A bomb disposal robot aims a water disruptor with its arm, and one bracket must hold the disruptor, its aiming camera and its firing unit beside the forearm. The datum is the axis of a fixed round collar on the arm, 68 mm in diameter and 34 mm long, seen from behind. The disruptor (36 mm barrel, 2.2 kg) lies parallel to it, 146 mm left and 57 mm down. The camera (34 mm barrel, 0.3 kg) lies 62 mm left and 70 mm up. The firing unit (0.3 kg) hangs under a level face 62 mm down, on M5 screws 58 and 34 mm left. Barrels must come out without disturbing the collar, and their aim must be adjustable. The disruptor is recoilless, but the arm jolts on stairs, in all weathers. The maker builds 60 a year.

Three parallel barrels at fixed centres suit a single plate with three bores. I mill it from 20 mm 6061 plate. It fits the 34 mm collar easily and needs no tooling.

The bores for the collar and the disruptor are split clamps, each with an 8 mm wall, a 4.4 mm slot and its own M5 screw through two ears. Any barrel can then be turned, slid or removed alone. The ears point up at the collar and down at the disruptor, where a key can reach them.

A third clamp, for the camera, would miss one need: the aim could not be adjusted. A barrel that turns or slides in a close bore still points along the collar's axis. The arm aims the disruptor, so it is enough that the camera can be tilted to match it. Two rings of three brass-tipped M4 × 10 set screws, 10 mm apart and clear of the web, hold the camera in a plain bore. They can tilt it by almost 3° down or sideways, and by 1° up.

The elbow's cover, 1 mm under the camera's housing, limits the tilt upward. At 1° the housing's rear end, 88 mm behind the plate's middle, sinks by 88 × 0.0175 = 1.5 mm, so the screws must also lift the barrel by at least 0.5 mm; 1.2 mm keeps 0.7 mm clear. A 35 mm bore would leave only 0.3 mm for that, so the bore is 37 mm.

The kit's weight twists the plate on the collar with about 2.2 × 9.81 × 0.146 + 0.3 = 3.5 Nm. One M5 screw at 4.5 kN grips with roughly 2 × 0.15 × 4,500 × 0.034 = 46 Nm, which leaves room for jolts.

A web joins all three bores. Its lower edge is the firing unit's seat, with two M5 threads. Inner corners have a 3.5 mm radius for the cutter. The disruptor is held over only 20 mm of its length and the camera over 10 mm, so their aim needs checking after rough driving.

The part in CadQuery (millimetres):

```python
"""Tool holder."""

import math
import cadquery as cq

PITCH = {2: 0.4, 3: 0.5, 4: 0.7, 5: 0.8, 6: 1, 8: 1.25, 16: 2, 20: 1}  # M20 is the fine thread of a bearing nut
CLEARANCE = {2: 2.4, 3: 3.4, 4: 4.5, 5: 5.5, 6: 6.6, 8: 9, 16: 17}


def around(circle, count, start=0, at=(0, 0)):
    """Points evenly spaced on a circle of that diameter."""
    return [polar(circle / 2, start + 360 * k / count, at) for k in range(count)]


def polar(radius, angle, at=(0, 0)):
    return at[0] + radius * math.cos(math.radians(angle)), at[1] + radius * math.sin(math.radians(angle))


COLLAR_D = 68
HOLDER_T = 20
CLAMP_EAR = 12.5
DISRUPTOR_AT = (-146, -57)
SIGHT_AT = (-62, 70)
FIRING_SCREWS = (-58, -34)
FIRING_Y = -62
SIGHT_BORE = 37  # the camera's 34 mm barrel is tilted and lifted in it
SIGHT_SCREW_Z = (5, 15)  # two rings of three M4 set screws
HOLDER_CLAMPS = [((0, 0), COLLAR_D, 1, 1), (DISRUPTOR_AT, 36, -1, -1)]  # centre, bore, ears up or down, side of the screw's head


def disc(d, at):
    return cq.Workplane("XY").center(*at).circle(d / 2).extrude(HOLDER_T)


def bar(width, length, at):
    """A bar from that point along y, toward the sign of length."""
    return cq.Workplane("XY").center(at[0], at[1] + length / 2).rect(width, abs(length)).extrude(HOLDER_T)


def tapped(m, at, depth):
    """A blind thread toward +y; the tap drill runs two pitches further."""
    core = (m - PITCH[m]) / 2
    floor = depth + 2 * PITCH[m]
    return (
        cq.Workplane("XY", origin=at)
        .polyline([(0, 0), (m / 2, 0), (m / 2, depth), (core, depth), (core, floor), (0, floor + 0.36 * core)])
        .close()
        .revolve(360, (0, 0, 0), (0, 1, 0))
    )


def clamp_screw_y(centre, bore, ears):
    return centre[1] + ears * (bore / 2 + 14)


def make_tool_holder():
    part = (
        cq.Workplane("XY")
        .polyline([(-10, 30), (-48, 66), (-70, 50), (-44, 10), (-58, -26), (DISRUPTOR_AT[0], -38), (DISRUPTOR_AT[0], FIRING_Y), (-22, FIRING_Y), (-10, -30)])
        .close()
        .extrude(HOLDER_T)
    )
    for x, y, radius in [(-44, 10, 14), (-58, -26, 14), (-22, FIRING_Y, 4)]:
        part = part.edges(cq.selectors.NearestToPointSelector((x, y, HOLDER_T / 2))).fillet(radius)

    part = part.union(disc(SIGHT_BORE + 16, SIGHT_AT))
    for centre, bore, ears, _ in HOLDER_CLAMPS:
        part = part.union(disc(bore + 16, centre)).union(bar(2 * CLAMP_EAR, ears * (bore / 2 + 21), centre))

    # round the hollow corners, where most of a small circle lies in the material
    solid = part.solids().val()

    def hollow(edge):
        c = edge.Center()
        return sum(solid.isInside(cq.Vector(*p, HOLDER_T / 2)) for p in around(1, 24, 1, (c.x, c.y))) > 13

    part = part.edges("|Z").filter(hollow).fillet(3.5)

    for centre, bore, ears, head in HOLDER_CLAMPS:
        screw = cq.Workplane("YZ", origin=(centre[0], clamp_screw_y(centre, bore, ears), HOLDER_T / 2))
        part = (
            part.cut(disc(bore, centre))
            .cut(bar(4.4, ears * (bore / 2 + 22), centre))
            .cut(screw.circle(CLEARANCE[5] / 2).extrude(head * CLAMP_EAR))
            .cut(screw.circle(5 / 2).extrude(-head * CLAMP_EAR))
        )

    part = part.cut(disc(SIGHT_BORE, SIGHT_AT))
    for x, y in around(2, 3):  # the ways in which the set screws point, clear of the web
        part = part.cut(
            cq.Workplane(cq.Plane(origin=(*SIGHT_AT, 0), xDir=(0, 0, 1), normal=(x, y, 0)))
            .pushPoints([(z, 0) for z in SIGHT_SCREW_Z])
            .circle(4 / 2)
            .extrude(SIGHT_BORE / 2 + 9)
        )

    for x in FIRING_SCREWS:
        part = part.cut(tapped(5, (x, FIRING_Y, HOLDER_T / 2), 12))
    return part


result = make_tool_holder()
```
